- First-stage piston of a 920 rpm air compressor, stroke 76 mm; one in each, 3,000 a year.
- Datum: the wrist pin's axis.
- Runs in a 100 mm iron bore. The crown's top must lie 34 mm above the pin.
- Wrist pin 17.98 mm across and 84 mm long, held by two 18 x 1 mm circlips (DIN 472).
- The rod's small end is 16 mm wide and 33 mm across, and swings about the pin.
- Rings: two of 100 x 2.5 mm and an oil ring of 100 x 4 mm, all 4 mm deep radially.
- Pressure on the crown: 3 to 3.5 bar in use, 5 bar at worst.
- Piston and bore run at about 120 °C; oil arrives as splash from below.
- Light weight matters, as it shakes the machine.

Low mass points to aluminium. A356 is gravity die cast, then turned, grooved and reamed. The inside draws downward, so the pin bosses run straight up to the crown.

Aluminium outgrows the iron bore by about 0.0011 mm per degree here, or 0.11 mm at 120 °C. The skirt is therefore 99.83 mm across, 0.17 under the bore. The lands above it have 0.4 mm of play, so the skirt does the guiding. It reaches 28 mm below the pin.

The crown is 7 mm thick. At 5 bar, as a plate held at its edge, it sees 0.75 x 0.5 x (41 / 7)² = 13 MPa.

Grooves are 4.3 mm deep from the lands, which puts their floor 4.5 mm from the bore's wall, and 0.06 mm wider than their rings, which leaves the rings free to spring. At least 4 mm of wall stays behind them. Four 2.5 mm holes drain the oil groove to the inside. The bosses stand 19 mm apart at the pin, 1.5 mm clear of the rod on each side.

The model, in CadQuery:

```python
"""Large piston."""

from math import radians, tan
import cadquery as cq

LP_BORE = 100
WRIST_D = 18
CLIP_D = 19
CLIP_GROOVE = 1.1
CROWN = 34
SKIRT = 28
CROWN_T = 7
LAND_PLAY = 0.4
BOSS_GAP = 19
RING_PLAY = 0.06
RING_GROOVES = [(27, 2.5 + RING_PLAY), (21, 2.5 + RING_PLAY), (13, 4 + RING_PLAY)]  # lower flank above the pin, width
DRAIN_D, DRAIN_Z, DRAIN_ANGLES = 2.5, RING_GROOVES[2][0] + RING_GROOVES[2][1] / 2, (-20, 20, 160, 200)  # behind the oil ring
LP_PISTON = (LP_BORE, 4.5, 15, 84, 0.17)
DIE_DRAFT = 2


def turned(outline):
    """Solid about z from (radius, z) corners."""
    return cq.Workplane("XZ").polyline(outline).close().revolve(360, (0, 0, 0), (0, 1, 0))


def piston_hollow(bore, groove, boss_r):
    """The inside, which draws downward: the pin bosses run up to the crown."""
    skirt, belt, roof = bore / 2 - 4.5, bore / 2 - groove - 4, CROWN - CROWN_T
    hollow = (
        turned([(0, -SKIRT), (skirt, -SKIRT), (skirt - 1, 2), (belt, 10), (belt - 0.6, roof), (0, roof)])
        .edges(">Z")
        .fillet(2)
    )
    # the drafted gap between the bosses
    low = BOSS_GAP / 2 + SKIRT * tan(radians(DIE_DRAFT))
    high = BOSS_GAP / 2 - CROWN * tan(radians(DIE_DRAFT))
    gap = (
        cq.Workplane("YZ")
        .polyline([(-low, -SKIRT), (low, -SKIRT), (high, CROWN), (-high, CROWN)])
        .close()
        .extrude(bore, both=True)
    )
    bosses = (
        cq.Workplane("XZ")
        .moveTo(-boss_r, 0)
        .threePointArc((0, -boss_r), (boss_r, 0))
        .lineTo(boss_r + 1, CROWN)
        .lineTo(-boss_r - 1, CROWN)
        .close()
        .extrude(bore, both=True)
        .cut(gap)
    )
    return hollow.cut(bosses)


def make_piston(bore, groove, boss_r, pin_l, play):
    skirt, land, step = (bore - play) / 2, (bore - LAND_PLAY) / 2, RING_GROOVES[-1][0]
    piston = turned([(0, -SKIRT), (skirt - 0.5, -SKIRT), (skirt, 0.5 - SKIRT), (skirt, step), (land, step), (land, CROWN), (0, CROWN)])
    piston = piston.cut(piston_hollow(bore, groove, boss_r))
    for z, width in RING_GROOVES:
        ring = cq.Workplane("XY", origin=(0, 0, z)).circle(bore / 2).circle(bore / 2 - groove).extrude(width)
        piston = piston.cut(ring)
    drain = (
        cq.Workplane("YZ", origin=(bore / 2, 0, DRAIN_Z))
        .circle(DRAIN_D / 2)
        .extrude(groove + 6, both=True)
    )
    for a in DRAIN_ANGLES:
        piston = piston.cut(drain.rotate((0, 0, 0), (0, 0, 1), a))
    piston = piston.cut(cq.Workplane("XZ").circle(WRIST_D / 2).extrude(bore / 2, both=True))
    for s in (-1, 1):
        clip = (
            cq.Workplane("XZ", origin=(0, s * (pin_l / 2 + 0.1 + CLIP_GROOVE / 2), 0))
            .circle(CLIP_D / 2)
            .extrude(CLIP_GROOVE / 2, both=True)
        )
        piston = piston.cut(clip)
    return piston


result = make_piston(*LP_PISTON)
```
